A user closes the finger of a forearm-worn grabber by turning this part with the other hand. It turns in an 18.4 mm bore through a 12 mm rear wall and draws a sliding nut toward that wall. Measured forward from the wall's outer face, the nut's rear end travels from 35.5 to 12 mm, in five turns at most. The nut will be cut to match; its thread lies 4 to 18 mm from its rear end, and the room beyond is closed at 40 mm. A 1 mm washer lies on the wall's outer face. Two upright 3 mm pins, 8.5 mm to each side of the axis and 6 mm into the wall, must keep the part from coming out. The nut pulls forward with up to 183 N and must not run back when let go. A hand may give 1.5 N m. The table is 27 mm below the axis, and a foam pad is about as far above it. We need 30 a year, for damp indoor use.

Travel of 23.5 mm in five turns asks for a lead of about 5 mm. On an 18 mm thread 1.6 mm deep the lead angle is then 5.5°, which locks itself. Wheel, journal and thread are one PETG print, standing on the wheel; the thread's 45° flanks need no supports.

The wheel is 38 mm across and 11 thick, which leaves 8 mm to the table, and has ten flutes for wet fingers. The journal's groove is 13.4 mm at its floor, 0.3 mm clear of each pin, with 45° sides. That is the thinnest section: 1.5 N m gives 16 x 1500 / (π x 13.4³) = 3.2 MPa.

The screw ends 51 mm in. With the nut fully forward, about 9.5 mm of full thread still engages; with it fully back, the end is 1 mm short of the closed room's wall.

The part in CadQuery (millimetres):

```python
"""Grip screw. : fluted wheel, journal and coarse thread in one piece. Its lead angle of 5.5 degrees locks itself."""

import cadquery as cq

PLAY = 0.3
WHEEL_D, WHEEL_T, WHEEL_FLUTES, FLUTE_D, FLUTE_DEPTH = 38, 11, 10, 8, 2
WHEEL_WASHER_T = 1
THREAD_D, THREAD_LEAD, THREAD_DEPTH, THREAD_FROM, SCREW_L = 18, 5, 1.6, 13, 51  # one start, right-handed, flanks at 45 degrees
JOURNAL_L = 12
KEEPER_D = 3
KEEPER_Y = 8.5


def thread_turn(radius, way):
    """One turn of the thread's groove, in a screw (way 1) or a nut (-1); radius is that of the groove's floor."""
    flat, depth = THREAD_LEAD / 2 - THREAD_DEPTH, THREAD_DEPTH + 0.2
    helix = cq.Wire.makeHelix(THREAD_LEAD, THREAD_LEAD, radius)
    return (
        cq.Workplane("XZ")
        .polyline([(radius, -flat / 2), (radius + way * depth, -flat / 2 - depth), (radius + way * depth, flat / 2 + depth), (radius, flat / 2)][::way])
        .close()
        .sweep(cq.Workplane(obj=helix), isFrenet=True)
    )


crest, root, neck = THREAD_D / 2, THREAD_D / 2 - THREAD_DEPTH, KEEPER_Y - KEEPER_D / 2 - PLAY

wheel = (
    cq.Sketch()
    .circle(WHEEL_D / 2)
    .parray((WHEEL_D + FLUTE_D) / 2 - FLUTE_DEPTH, 0, 360, WHEEL_FLUTES)
    .circle(FLUTE_D / 2, mode="s")
    .reset()
    .vertices()
    .fillet(1.5)
    .reset()
)
screw = (
    cq.Workplane("XY", origin=(0, 0, -WHEEL_WASHER_T))
    .placeSketch(wheel)
    .extrude(-WHEEL_T)
    .faces("|Z")
    .edges()
    .chamfer(0.6)
)

# the keeper pins lie in the journal's groove
middle, half = JOURNAL_L / 2, 0.7
shaft = (
    cq.Workplane("XZ")
    .polyline([(0, -WHEEL_WASHER_T), (crest, -WHEEL_WASHER_T), (crest, middle - half - crest + neck), (neck, middle - half), (neck, middle + half),
               (crest, middle + half + crest - neck), (crest, SCREW_L - 2), (crest - 2, SCREW_L), (0, SCREW_L)])
    .close()
    .revolve(360, (0, 0, 0), (0, 1, 0))
)
screw = screw.union(shaft)

groove = thread_turn(root, 1)
for z in range(THREAD_FROM, SCREW_L + THREAD_LEAD, THREAD_LEAD):
    screw = screw.cut(groove.translate((0, 0, z)))

result = screw
```
